Needed: the lens for the front lamp of a toy quadcopter, 200,000 a year. It should glow evenly, although the lamp behind it is off centre. Distances run along the lens's axis from the front face of the aircraft's shell, forward positive.

- It sits in a trim ring with a 7.5 mm bore. The ring's neck ends at -1.4 and is 9.2 mm across there; its front face is at +2.2.
- The shell's wall surrounds the neck. Its opening is 9.5 mm across, and its inner face lies at -1.0 to -1.2.
- Ring and lens are bonded before they go into the shell. Together they must not pull out forward.
- The lamp is 2.9 mm across, with its tip at -2.7 and its axis 1.65 mm above the lens's.
- Nothing may stand ahead of the ring's face.

With the lamp 1.65 mm off the axis, a clear lens would show a bright spot to one side. Diffusing polycarbonate spreads the light, and it stands knocks. The lens is injection moulded as a domed cup with walls of about 1 mm.

The cup is 7.3 mm across, 0.1 mm a side inside the ring. Its dome rises 0.9 mm and ends at +1.9, so the ring's face stays 0.3 mm ahead of it.

A flange, 10.1 mm across and 1 mm thick, bears on the end of the ring's neck and gives the glue a flat face. It is also 0.3 mm a side wider than the opening in the shell, so the pair cannot be pulled out. Its back lies at -2.4, which leaves 0.3 mm to the lamp. The cup is open behind, so a straight core forms it.

CAD program (CadQuery, mm):

```python
"""Nose lens. A domed cup; its axis is z, forward from the front face of the shell, and its flange stands behind the shell's wall."""

import cadquery as cq

PLAY = 0.1  # a side, between mouldings that drop into each other
RING_BORE_D = 7.5
RING_T = 2.2
RING_MOUTH_DEPTH = 0.7
RING_NECK_L = 1.4
LENS_DOME, LENS_WALL = 0.9, 1
LENS_FLANGE_D = 10.1

outer, rim = RING_BORE_D / 2 - PLAY, RING_T - RING_MOUTH_DEPTH - 0.5
back, inner = -RING_NECK_L - LENS_WALL, outer - LENS_WALL


def dome_radius(half_width, height):
    """Radius of a spherical cap."""
    return (half_width**2 + height**2) / (2 * height)


lens = (
    cq.Workplane("XZ")
    .moveTo(0, rim + LENS_DOME)
    .radiusArc((outer - 0.2, rim), dome_radius(outer - 0.2, LENS_DOME))
    .lineTo(outer, rim - 0.2)
    .lineTo(outer, -RING_NECK_L)
    .lineTo(LENS_FLANGE_D / 2 - 0.03, -RING_NECK_L)
    .lineTo(LENS_FLANGE_D / 2, back)
    .lineTo(inner, back)
    .lineTo(inner - 0.1, rim - LENS_WALL + 0.2)
    .radiusArc((0, rim + LENS_DOME - LENS_WALL - 0.1), -dome_radius(inner - 0.1, LENS_DOME - 0.3))
    .close()
    .revolve(360, (0, 0, 0), (0, 1, 0))
)

result = lens
```
